- Lower end of the right shin link in a walking exoskeleton. It carries the foot's hinge and takes the knee actuator's push.
- Datum: ankle axis on the inner face; x forward, y up the shin.
- Foot: hinge pin with a 12 mm end; two opposite 6 mm pins at 18 mm radius swing 68 degrees about a line at 152 degrees from forward, and must stop there.
- Actuator pin, M12x1.25, at (-31, 30), or (-34, -10) for short shins. 2,000 N acts 37 mm outside the outer face.
- Shin plate, 45 mm wide, lies on the inner face; its lower end stands at y = 32 to 82 as the length is set. It has 90-degree cross grooves at 5 mm pitch, and a 22 mm sleeve clamps both plates at y = 110 to 132. An M6 screw joins both at (0, 89).
- Toe spring bears on a 6 mm pin at (-29.9, -31.3), inner side.
- A bar holding the hinge pin: M5 screws 30 mm either side of the axis, at 62 degrees.
- Ring pad, 154 mm across, on the inner face.
- 5 a year.

Everything here hangs on one flat plate, so I mill it on both faces from 12 mm 6061-T6. The body is 10 mm thick, and six ribs stand 1.5 mm proud at the top to mesh with the shin's grooves and fix the length in 5 mm steps.

The actuator sets the thickness. Its 2,000 N acts 42 mm from the plate's middle and bends the 45 mm bar sideways with 84 N m, which gives 112 MPa. It also acts 31 mm behind the bar's middle, which adds 18 MPa, and the direct load adds 4: about 135 MPa at the rear edge against a yield of 276. At the M6 hole the bar already widens into the head, to 51.5 mm, so the nominal stress is no higher there. The hole's edge concentrates it about 2.3 times, though, to some 265 MPa: just under yield, if the shin plate takes none of the bending.

The round head is 150 mm across and backs the ring pad. It blends into the bar with 65 mm radii. Two curved slots, 6.6 mm wide, let the foot's pins travel and stop them at their ends. The spring pin's hole is blind, 7 mm deep, so nothing shows outside. Both actuator positions are threaded through the full plate. Five 3 mm holes complete the head.

The part in build123d (millimetres):

```python
"""Right ankle plate."""

import math
from build123d import *

ANKLE_RANGE = (-30, 38)
OUTER_T = 10
EDGE = 0.8
BAR_W = 45
NECK_R = 65
ANKLE_HEAD_D = 150
RIB_PITCH = 5
RIB_DEPTH = 2
RIB_ROOT_R = 1
RIB_MESH = 2 * RIB_DEPTH - RIB_PITCH / 2
ANKLE_PLATE_TOP = 132
ANKLE_PLATE_RIBS = 6
LAP_SCREW = (0, 89)
GROOVE_SWELL = 0.04
SLOT_PLAY = 0.6
KNEE_ROD_PIN, SHORT_SHANK_PIN = (-31, 30), (-34, -10)  # on the ankle plate, from the ankle axis
SMALL_HOLE_D = 3
ANKLE_HOLES = [(-66, 0), (66, 0), (-13, 24), (13, -24), (28, 5)]
PIN_THREAD = 12
ANKLE_STOP_R, ANKLE_STOP_D, ANKLE_SLOT_ANGLE = 18, 6, 152
ANKLE_BAR_ANGLE = 62
ANKLE_BAR_SCREW = 30
ANKLE_SEAT_D = 12
SPRING_WIRE = 4
SPRING_R = 28
SPRING_WRAP = 1296
SPRING_FROM = -30
SPRING_ARM = 28
SPRING_PIN_DEPTH = 7
UP, DOWN = (0, 0, 1), (0, 0, -1)
LEAD_IN, SMALL_LEAD_IN, REAM_STOCK, REAM_RUN_OUT = 0.5, 0.3, 0.2, 0.6


def polar(r, angle):
    return r * math.cos(math.radians(angle)), r * math.sin(math.radians(angle))


def rounded(corners):
    """A polygon of (x, y, corner radius)."""
    turn = sum(a[0] * b[1] - a[1] * b[0] for a, b in zip(corners, corners[1:] + corners[:1]))
    with BuildSketch() as s:
        Polygon(*[c[:2] for c in (corners if turn > 0 else corners[::-1])], align=None)
        for x, y, r in corners:
            if r:
                fillet(s.vertices().sort_by_distance((x, y, 0))[0], r)
    return s.sketch


def curved_slot(r, middle, sweep, pin):
    """A slot about the origin whose ends stop a pin after sweep degrees."""
    half = sweep / 2 - math.degrees(SLOT_PLAY / 2 / r)
    with BuildSketch() as s:
        SlotArc(Edge.make_three_point_arc(*(polar(r, middle + k * half) for k in (-1, 0, 1))), pin + SLOT_PLAY)
    return s.sketch


def hole(at, d, depth, way=DOWN):
    add(Solid.make_cylinder(d / 2, depth, Plane(at, z_dir=way)), mode=Mode.SUBTRACT)


def lead_in(d):
    return LEAD_IN if d > 10 else SMALL_LEAD_IN


def mouth(at, d, way=DOWN):
    add(Solid.make_cone(d / 2 + lead_in(d), d / 2, lead_in(d), Plane(at, z_dir=way)), mode=Mode.SUBTRACT)


def seat(at, d, depth, way=DOWN):
    """A reamed or bored hole with its lead-in."""
    hole(at, d, depth, way)
    mouth(at, d, way)


def dowel_seat(at, d, depth, way=DOWN):
    """A blind reamed hole, drilled a little deeper."""
    hole(at, d - REAM_STOCK, depth + REAM_RUN_OUT, way)
    seat(at, d, depth, way)


def link_outline(head, reach):
    """A round head that blends into a bar, up (reach > 0) or down."""
    with BuildSketch() as s:
        Circle(head / 2)
        with Locations((0, reach / 2)):
            Rectangle(BAR_W, abs(reach))
        fillet([v for v in s.vertices() if abs(abs(v.X) - BAR_W / 2) < 0.01 and abs(v.Y) < head / 2], NECK_R)
    return s.sketch


def grooves(places, z, depth, way, root=0):
    """Cuts 90 degree grooves across a face at height z; way is +1 into a lower face, -1 into an upper one."""
    vee = Plane.YZ.offset(-BAR_W) * rounded([(-depth - 1, z - way, 0), (depth + 1, z - way, 0), (0, z + way * depth, root)])
    for some in (places[::2], places[1::2]):
        extrude([(Pos(0, y, 0) * vee).face() for y in some], 2 * BAR_W, dir=(1, 0, 0), mode=Mode.SUBTRACT)


def inner_grooves(top, ribs):
    return [top + RIB_PITCH / 2 - top % RIB_PITCH - k * RIB_PITCH for k in range(ribs + 1)]


def outer_link(head, top, ribs):
    """Outer plate: its ribs stand proud of the inner face and mesh with those of the inner plate."""
    places = inner_grooves(top, ribs)
    with BuildPart() as p:
        extrude(Pos(0, 0, -RIB_MESH) * link_outline(head, top), OUTER_T + RIB_MESH)
        chamfer(p.faces().sort_by(Axis.Z)[-1].edges(), EDGE)
        with Locations((0, places[-1], 0)):
            Box(2 * head, 2 * head, RIB_MESH, align=(Align.CENTER, Align.MAX, Align.MAX), mode=Mode.SUBTRACT)
        grooves(places, -RIB_MESH, RIB_DEPTH, 1, RIB_ROOT_R)
    return p.part


def ankle_slots():
    return [curved_slot(ANKLE_STOP_R, ANKLE_SLOT_ANGLE + k, ANKLE_RANGE[1] - ANKLE_RANGE[0], ANKLE_STOP_D) for k in (0, 180)]


ANKLE_BAR_HOLES = [polar(k * ANKLE_BAR_SCREW, ANKLE_BAR_ANGLE) for k in (-1, 1)]


def spring_pin(tangent, along, d):
    """Where a pin bears on the outside of a leg that leaves the toe spring's coil at that angle."""
    return tuple(Vector(SPRING_R + (SPRING_WIRE + d) / 2, along).rotate(Axis.Z, tangent))[:2]


SPRING_PIN = spring_pin(SPRING_FROM + SPRING_WRAP, SPRING_ARM, ANKLE_STOP_D + GROOVE_SWELL)

with BuildPart() as p:
    add(outer_link(ANKLE_HEAD_D, ANKLE_PLATE_TOP, ANKLE_PLATE_RIBS))
    for slot in ankle_slots():
        extrude(slot, OUTER_T, dir=UP, mode=Mode.SUBTRACT)
    seat((0, 0, 0), ANKLE_SEAT_D, OUTER_T, UP)
    dowel_seat((*SPRING_PIN, 0), ANKLE_STOP_D, SPRING_PIN_DEPTH, UP)
    for places, d in (([KNEE_ROD_PIN, SHORT_SHANK_PIN], PIN_THREAD), ([LAP_SCREW], 6), (ANKLE_BAR_HOLES, 5), (ANKLE_HOLES, SMALL_HOLE_D)):
        for at in places:
            hole((*at, OUTER_T), d, OUTER_T)

result = p.part
```
